On top of a centrifuge rotor, one central M8 screw with a 13.5 mm lock washer draws the rotor down onto its spindle; this part passes the screw's force to the rotor. The rotor's hub is flat on top, with a 20 mm bore and a keyway that reaches 12.8 mm from the axis. The spindle ends 3 mm below the hub's top face, and it must not take the clamping force there. Four M3 threads lie in the hub on a 17 mm radius. It all turns at up to 2,650 rpm in a chamber that may be splashed and is wiped clean. We need 20 a year.

The screw must press on the rotor and never on the spindle. A spigot of 19.94 mm centres the disc in the hub's 20 mm bore and goes in only 2 mm, so 1 mm of air stays above the spindle's end. All the force then passes through the rim into the hub.

The rim is 3 mm thick. With the spigot that makes 5 mm under the washer, where the disc is bent. At 44 mm across it also covers the keyway, so splashes and dirt don't fall into it. Nothing seals the rim against the hub, though: liquid left standing there can creep in, so a spill is wiped dry.

Four countersunk M3 screws hold the disc to the rotor when the main screw is out. Their heads lie flush, so they clear the washer and catch no cloth.

It is turned from 7075 bar and parted off, so spigot and hole share one axis and the disc adds hardly any imbalance. Then it is anodised.

The model, in CadQuery:

```python
"""Hub disc."""

import cadquery as cq

CLEARANCE = {2: 2.4, 2.5: 2.9, 3: 3.4, 4: 4.5, 5: 5.5, 6: 6.6, 8: 9}  # ISO 273 medium
CSK = 2.24  # ISO 10642 head over thread
LEAD_IN = 0.5
SPINDLE_NOSE = 20
SLIP = 0.03
DISC_D, DISC_T, DISC_IN, DISC_SCREWS = 44, 3, 2, (17, 4)

# A profile of (radius, z) revolved about z.
DISC_OUTSIDE = [
    (SPINDLE_NOSE / 2 - SLIP - LEAD_IN, -DISC_IN),
    (SPINDLE_NOSE / 2 - SLIP, LEAD_IN - DISC_IN),
    (SPINDLE_NOSE / 2 - SLIP, 0),
    (DISC_D / 2, 0),
    (DISC_D / 2, DISC_T),
]
DISC_INSIDE = [(CLEARANCE[8] / 2, DISC_T), (CLEARANCE[8] / 2, -DISC_IN)]

screw_r, screw_count = DISC_SCREWS

result = (
    cq.Workplane("XZ")
    .polyline(DISC_OUTSIDE + DISC_INSIDE)
    .close()
    .revolve(360, (0, 0), (0, 1))
    .faces(">Z")
    .workplane(origin=(0, 0, DISC_T))
    .polarArray(screw_r, 0, 360, screw_count)
    .cskHole(CLEARANCE[3], CSK * 3, 90)
)
```
